- The swivelling fork of a floor robot's front roller. It must also help the robot over 8 mm sills, leaving the roller about 4 mm to climb.
- Datum: swivel axis, z = 0 on the floor. The robot drives toward -y.
- Well in the ABS chassis: 37 mm across at z = 15, narrowing 1 degree a side to a flat roof at z = 27. The carrier turns in it endlessly and bears on the roof.
- A 4 mm steel stem rises from it into the roof. The stem's head, 6.8 x 1.2 mm, lies under z = 22.
- Roller: 20 mm across, 14 mm wide, axle at y = 8, z = 10, on a 2.5 mm steel pin 19.4 mm long.
- Loads: 6 N on the roller, and up to 18 N of push against a sill.
- Dust and hair; 200,000 a year.

The carrier slides on the chassis without grease and is shoved against sills, so it is moulded in acetal, which slides well on ABS and is tough.

Only a 6.2 mm face touches the roof, which keeps the friction's lever short. A 35 mm skirt fills most of the well against hair. It is cut away behind the roller, which would otherwise touch it.

The fork's cheeks are 2.4 mm thick at the root and taper downward, which leaves 0.4 to 0.6 mm on each side of the roller. Ahead of the roller they slope down at 30 degrees to about 3 mm above the floor, with a 1.6 mm keel between them. A sill meets this ramp first and lifts the front, so the roller climbs only the rest.

Stem and pin are pressed in, so their bores are 3.92 and 2.46 mm. The core forms the hollow and the fork, and two slides form the pin's holes. The cut behind the roller goes 0.1 to 0.2 mm into each cheek, so it starts at z = 6, below the cheeks' edge there, and the core comes free. If it started at z = 10, the cheek below it would be left as a 0.26 mm ledge that hooks on the core.

The model, in FreeCAD:

```python
"""Caster carrier."""

import math
import FreeCAD as App
import Part
from FreeCAD import Vector

DRAFT = 1
SIDES = {"left": 1, "right": -1}
CASTER_TRAIL = 8
CASTER_D = 35
CASTER_ROOF = 27
ROLLER_D, ROLLER_W, ROLLER_PIN, STEM_D, STEM_FOOT, THRUST_D = 20, 14, 2.5, 4, 22, 6.2
SKID_Z = 3
SKID_SLOPE = 30


def tan(degrees):
    return math.tan(math.radians(degrees))


def both(*points):
    """The points on the left side, then their mirror images on the right."""
    return [(side * p[0], *p[1:]) for side in SIDES.values() for p in points]


def prism(w, h, at, z0, z1, taper):
    """A w by h rectangle at height z0, extruded to z1. Its sides lean in by taper on the way."""
    x, y, length = w / 2, h / 2, abs(z1 - z0)
    lean = length * tan(taper)
    solid = Part.makeWedge(-x, 0, -y, -y + lean, -x + lean, x, length, y, y - lean, x - lean)
    turn = App.Rotation(Vector(1, 0, 0), 90 if z1 > z0 else -90)
    solid.Placement = App.Placement(Vector(at[0], at[1], z0), turn)
    return solid


def peg(d, z0, z1, taper=0):
    """A round boss or hole of diameter d at z0, which narrows by taper toward z1."""
    base, axis, h = Vector(0, 0, z0), Vector(0, 0, z1 - z0), abs(z1 - z0)
    if taper:
        return Part.makeCone(d / 2, d / 2 - h * tan(taper), h, base, axis)
    return Part.makeCylinder(d / 2, h, base, axis)


SKIRT_FOOT = ROLLER_D / 2 + 4


def roller_gap():
    """It starts below the cheeks' edge, so that no ledge hooks on the core."""
    return prism(ROLLER_W + 1.6, 8, (0, CASTER_D / 2 - 1.5), SKIRT_FOOT - 8, SKIRT_FOOT + 4, DRAFT)


top, cheek, r = CASTER_ROOF - 2, ROLLER_W / 2 + 0.4, CASTER_D / 2
toe = (SKIRT_FOOT - SKID_Z) / tan(SKID_SLOPE) - r

carrier = peg(CASTER_D, SKIRT_FOOT, top, 2)
carrier = carrier.makeFillet(2.5, [e for e in carrier.Edges if e.BoundBox.ZMin > top - 0.1])
carrier = carrier.cut(peg(CASTER_D - 3.6, SKIRT_FOOT, top - 1.8, 2))
carrier = carrier.fuse(peg(8.4, STEM_FOOT, CASTER_ROOF - 0.6)).removeSplitter()
carrier = carrier.fuse(peg(THRUST_D, STEM_FOOT, CASTER_ROOF)).removeSplitter()

cheeks = [prism(2.4, CASTER_D, at, top - 1.3, 0, 0.6) for at in both((cheek + 1.2, 0))]
rib = prism(1.6, r, (0, -r / 2 - 3.8), top - 1.3, 0, 0.6)

outline = [(-r, top), (-r, SKIRT_FOOT), (toe, SKID_Z), (CASTER_TRAIL + 3, SKID_Z + 2.5), (r, SKIRT_FOOT), (r, top)]
points = [Vector(-r, y, z) for y, z in outline]
side = Part.Face(Part.makePolygon(points + points[:1])).extrude(Vector(2 * r, 0, 0))
side = side.makeFillet(3, [e for e in side.Edges if e.BoundBox.XLength > r and e.BoundBox.ZMax < SKIRT_FOOT - 1])

walls = rib.multiFuse(cheeks).common(side).common(peg(CASTER_D - 2.6, top, 0, 0.6))
carrier = carrier.fuse(walls).removeSplitter()

carrier = carrier.cut(roller_gap())
carrier = carrier.cut(peg(STEM_D - 0.08, STEM_FOOT, CASTER_ROOF))
pin = Part.makeCylinder(
    ROLLER_PIN / 2 - 0.02, 2 * cheek + 6, Vector(-cheek - 3, CASTER_TRAIL, ROLLER_D / 2), Vector(1, 0, 0)
)
carrier = carrier.cut(pin).removeSplitter()

result = carrier
Part.show(result)
```
